In the side of a robot's forearm a fast Ø12 shaft collar leaves a greased gear room, and this small disc must hold both its lip seal (12 × 16 × 3) and the flanged bearing just under it. Take the outer face of the bearing's Ø21 flange as zero. The surrounding cap has a round recess of Ø40.06 whose floor lies 0.2 mm below zero and whose edge is at +1.6, with four M3 threads on a 31 mm circle and, midway between two of them, a grease outlet at a radius of 15.5 mm, an M4 thread closed by a set screw, and a Ø26 belt pulley rim turns at +4.2. The shaft pushes with about 35 N, the grease outlet must stay reachable, and the yearly need is 1,500.

Between bearing and pulley there are 4.2 mm, and the seal alone takes 3. I make the disc 3.5 mm thick, which leaves 0.7 mm to the turning rim. It is turned from 6061 bar, the seal's side first, so seal bore and seating face come from one chucking.

The seal sits in a Ø16 bore, 3 mm deep, against a lip 0.5 mm thick. The disc's flat underside presses on the bearing's flange and stays 0.2 mm off the recess floor. The screws therefore clamp the bearing and nothing else. They are set in thread lock and drawn to only 0.3 N m, which gives about 0.5 kN each and 2 kN in all against the shaft's 35 N. The usual 1.2 N m for an M3 would overstress the disc and bend its edge down onto the recess floor. The 0.2 mm gap that stays open at 0.3 N m would leak, so the disc is set in sealant.

The four screws lie partly under the pulley, so their low button heads sink into counterbores 1.9 mm deep. That leaves 1.6 mm of metal under each head. A 5 mm hole between two of them gives a key access to the grease outlet.

CAD program (FreeCAD, mm):

```python
"""Bend seal holder. The retainer of the flanged bearing, an F6800. It carries the lip seal against a shoulder, and is set in sealant.
z counts outward from the centre of the robot's wrist; the brief's zero, the outer face of the bearing's flange, lies at z = 38.2."""

import math
import FreeCAD as App
import Part
from FreeCAD import Vector

BREAK = 0.3  # all cut edges that a hand meets are broken so far; at this disc's holes and lip it is not drawn
CLEARANCE = {3: 3.4, 4: 4.5, 5: 5.5, 6: 6.6, 8: 9}

# the gear set under the bearing; only its thickness and the outer end of its hub place this disc
BEND_17_THICK = 5
BEND_17_HUB_END = -3.3  # from the input face
CARRIER_END = 42
BEND_SEAT = 31.5


def polar(r, angle):
    return r * math.cos(math.radians(angle)), r * math.sin(math.radians(angle))


def circle_of(count, diameter, first=0):
    return [polar(diameter / 2, first + 360 * k / count) for k in range(count)]


def turned(profile):
    """A body of revolution about z, from (radius, z) corners."""
    points = [Vector(r, 0, z) for r, z in profile]
    face = Part.Face(Part.makePolygon(points + points[:1]))
    return face.revolve(Vector(0, 0, 0), Vector(0, 0, 1), 360)


def pattern(screws):
    count, _, circle, first = screws
    return circle_of(count, circle, first)


HEAD_ROOM = (6.2, 1.9)


def sunk_holes(screws, top, under):
    """For button heads that lie under a pulley."""
    head, depth = HEAD_ROOM
    tools = []
    for x, y in pattern(screws):
        tools.append(Part.makeCylinder(head / 2, depth + 1, Vector(x, y, top - depth)))
        tools.append(Part.makeCylinder(CLEARANCE[screws[1]] / 2, top - under + 2, Vector(x, y, under - 1)))
    return tools


SPLINE_FACE = BEND_SEAT + BEND_17_THICK
BEND_INPUT_BEARING = SPLINE_FACE + BEND_17_HUB_END
HOLDER_R, HOLDER_SEAT, HOLDER_TOP, HOLDER_SCREWS = 20, BEND_INPUT_BEARING + 5, CARRIER_END - 0.3, (4, 3, 31, 45)
BEND_VENT = Vector(-HOLDER_SCREWS[2] / 2, 0, 0)
SEAL_HOLDER = [
    (8, HOLDER_SEAT + BREAK),
    (8 + BREAK, HOLDER_SEAT),
    (HOLDER_R - BREAK, HOLDER_SEAT),
    (HOLDER_R, HOLDER_SEAT + BREAK),
    (HOLDER_R, HOLDER_TOP - BREAK),
    (HOLDER_R - BREAK, HOLDER_TOP),
    (7, HOLDER_TOP),
    (7, HOLDER_SEAT + 3),
    (8, HOLDER_SEAT + 3),
]

# way to the grease outlet
vent = Part.makeCylinder(5 / 2, HOLDER_TOP - HOLDER_SEAT + 2, BEND_VENT + Vector(0, 0, HOLDER_SEAT - 1))

piece = turned(SEAL_HOLDER)
for tool in sunk_holes(HOLDER_SCREWS, HOLDER_TOP, HOLDER_SEAT) + [vent]:
    piece = piece.cut(tool)

result = piece.removeSplitter()
Part.show(result)
```
